- Purpose: lead heat from a motor drive's transistors to a metal plate beneath their board.
- Datum: the plate's upper face. The board's underside is 8 mm above it.
- Six transistors, each 5 × 6 mm and 1 mm high, hang under the board in a row within 40 mm. Together they give off 6 W.
- They press into a soft insulating pad of 5 W/mK, 40 × 7 × 3 mm, which should be squeezed by a third.
- The plate is 3 mm thick and has two 3.4 mm holes 45 mm apart, centred under the row. The bar is screwed on while the plate is loose, so a key reaches both faces.
- Posts at both ends limit the length to 57 mm.
- Inside a closed robot joint, with vibration.
- 1,200 a year.

The pad is the poor conductor here, so it should be thin and metal should fill the rest. With the transistors 1 mm into a 3 mm pad, 2 mm is left over 180 mm² of contact: 0.002 / (5 × 0.00018) = 2.2 K/W, or 13 K at 6 W. Filling the whole 7 mm with pad material would cost 47 K.

The bar is therefore 5 mm high. 6061-T6 flat bar adds almost nothing to the temperature drop and needs only sawing, tapping and tumbling. A width of 10 mm carries the 7 mm pad with an edge on each side.

At 52 mm long it clears the posts and holds two M3 through threads 45 mm apart, outside the pad. Screws come up through the plate and use the full 5 mm of thread, so no head stands between bar and board.

The model, in build123d:

```python
"""Heat bar."""

import math
from dataclasses import dataclass
from types import SimpleNamespace as Sizes
from build123d import *

METRIC = {
    2: Sizes(pitch=0.4, core=1.6),
    3: Sizes(pitch=0.5, core=2.5, clear=3.4, head=5.5, key=2.5, bore=6),
    4: Sizes(pitch=0.7, core=3.3, clear=4.5, head=7, key=3, bore=7.5),
    5: Sizes(pitch=0.8, core=4.2, clear=5.5, head=8.5, key=4, bore=9),
    6: Sizes(pitch=1, core=5, clear=6.6, head=10, key=5, bore=11),
    8: Sizes(clear=9),
    12: Sizes(pitch=1, core=11),
    25: Sizes(pitch=1.5, core=23.5),
}
HEAT_BAR = Sizes(long=52, wide=10, high=5, pitch=45)  # carries the transistors' heat to the plate
UP = (Align.CENTER, Align.CENTER, Align.MIN)


def section(*corners):
    """Half section for a revolve about z, from corners (r, z). A third figure rounds the corner, or chamfers it if negative."""
    with BuildSketch() as sketch:
        Polygon(*[corner[:2] for corner in corners], align=None)
        for r, z, size in (corner for corner in corners if len(corner) == 3):
            vertex = sketch.vertices().sort_by_distance((r, z, 0))[0]
            if size > 0:
                fillet(vertex, size)
            else:
                chamfer(vertex, -size)
    return Plane.XZ * sketch.sketch.face()


@dataclass
class Holes:
    """A set of like holes: drilled, tapped, reamed or spot-faced."""
    name: str
    places: list
    d: float
    depth: float
    kind: str = "drill"
    through: bool = True
    counterbore: tuple = None
    countersink: float = None

    @property
    def drill_d(self):
        return METRIC[self.d].core if self.kind == "tap" else round(self.d - 0.2, 1) if self.kind == "ream" else self.d

    @property
    def drill_depth(self):
        if self.through or self.kind not in ("tap", "ream"):
            return self.depth
        return self.depth + (3 * METRIC[self.d].pitch if self.kind == "tap" else 1)

    def at(self, frame):
        return Holes(**{**vars(self), "places": [frame * place for place in self.places]})


def drill(*sets):
    """Cuts sets of holes into the part that is being built."""
    for holes in sets:
        r, core = holes.d / 2, holes.drill_d / 2
        if holes.counterbore:
            wide, deep = holes.counterbore
            corners = [(wide / 2, 6), (wide / 2, -deep), (r, -deep - (wide / 2 - r if holes.countersink else 0))]
        elif holes.countersink:
            corners = [(holes.countersink / 2 + 0.3, 0.3), (r, r - holes.countersink / 2)]
        else:
            corners = [(r, 0.3)]
        corners.append((r, -holes.depth))
        if holes.drill_depth > holes.depth:
            corners += [(core, -holes.depth), (core, -holes.drill_depth)]
        point = 0 if holes.through or holes.kind == "spot" else core * math.tan(math.radians(31))
        with BuildPart(mode=Mode.PRIVATE) as tool:
            revolve(section((0, corners[0][1]), *corners, (0, -holes.drill_depth - point)), Axis.Z)
        with Locations(*holes.places):
            add(tool.part, mode=Mode.SUBTRACT)


def head_pair(pitch, z=0):
    return [Pos(0, side * pitch / 2, z) for side in (1, -1)]


HEAT_BAR_THREADS = Holes("threads", head_pair(HEAT_BAR.pitch, HEAT_BAR.high), 3, HEAT_BAR.high, "tap")

with BuildPart() as bar:
    Box(HEAT_BAR.wide, HEAT_BAR.long, HEAT_BAR.high, align=UP)
    drill(HEAT_BAR_THREADS)

result = bar.part
```
